A control knob is held on its shaft by a screw in its top. This cap hides the screw, and service staff take it off with a thin blade to reach it. One goes on each of 1,000 instruments a year.

Depths are from the ledge that the cap rests on, distances from the knob's axis:
- The recess above the ledge is 34 mm across and 1.6 mm deep. The ledge runs in to 31 mm across.
- The screw's head is 5.6 mm across and ends 0.5 mm below the ledge.
- A web lies from 2.9 to 4.9 mm below. It has two opposite slots, 4.6 mm wide, from 8.85 to 11.05 mm out. Below it there is free space for at least 5 mm.
- The cap must stay on while the knob is turned and wiped with 70% ethanol, and must survive being taken off now and then.

Since the screw must stay within reach, the cap snaps in and is not glued. It is moulded in ABS, with disc and hooks in one piece and a slide for each hook.

The disc is 33.1 mm across and 2 mm thick. It rests on the ledge with 0.45 mm of gap round it, wide enough for a thin blade. Two notches under the rim, 4 mm wide and 1 mm high, give the blade something to lift.

Two hooks, 4 mm wide and 1.2 mm thick, pass through the web's slots. Their barbs stand out 0.4 mm and catch just under the web. Going in, each hook bends 0.35 mm over about 5.3 mm of length, a strain of 1.5 x 1.2 x 0.35 / 5.3^2 = 2.2%. That is acceptable for a cap that is seldom removed, but only if the hook's root is rounded. A sharp corner at the disc can more than double the strain there and crack the ABS. So the corner on each hook's outer side, which is stretched, has a radius of 0.6 mm, half the hook's thickness; the space above the web has room for it. The barb's upper face slopes at 45 degrees, so prising draws the hooks inwards and frees them; a square face would lock.

CAD program (FreeCAD, mm):

```python
"""Knob cap."""

import FreeCAD as App
import Part
from FreeCAD import Vector

KNOB_Z = 113
KNOB_H = 17.5
CAP_D = 34
CAP_Z, CAP_T, HOOK_R, HOOK, BARB = KNOB_H - 1.6, 2, 11, (1.2, 4), 0.4  # the cap snaps in over the knob's screw, and prises out
PRY = (2, 4, 1)
ROOT_R = 0.6  # rounds each hook's root on its outer side, which is stretched
SHAFT_TOP = 124

catch = SHAFT_TOP - KNOB_Z - CAP_Z
cap = Part.makeCylinder(CAP_D / 2 - 0.45, CAP_T)
cap = cap.makeFillet(0.6, [e for e in cap.Edges if e.CenterOfMass.z > CAP_T - 0.01])

profile = [
    (HOOK_R - HOOK[0], 0),
    (HOOK_R - HOOK[0] + 0.1, catch - 2),
    (HOOK_R - 0.05, catch - 2),
    (HOOK_R + BARB, catch - 0.8),
    (HOOK_R + BARB, catch - BARB),
    (HOOK_R, catch),
    (HOOK_R, -ROOT_R),
    (HOOK_R + ROOT_R, 0),
]
points = [Vector(x, -HOOK[1] / 2, z) for x, z in profile]
middle = ROOT_R * (1 - 0.5 ** 0.5)  # of the root's arc, from the corner that it rounds
root = Part.Arc(points[-2], Vector(HOOK_R + middle, -HOOK[1] / 2, -middle), points[-1]).toShape()
outline = Part.Wire(Part.makePolygon(points[:-1]).Edges + [root, Part.makeLine(points[-1], points[0])])
hook = Part.Face(outline).extrude(Vector(0, HOOK[1], 0))
cap = cap.multiFuse([hook, hook.mirror(Vector(0, 0, 0), Vector(1, 0, 0))]).removeSplitter()

pry = Part.makeBox(*PRY, Vector(CAP_D / 2 - 0.4 - PRY[0], -PRY[1] / 2, 0))
for angle in (0, 180):
    cap = cap.cut(pry.rotated(Vector(0, 0, 0), Vector(0, 0, 1), angle))

result = cap.removeSplitter()
Part.show(result)
```
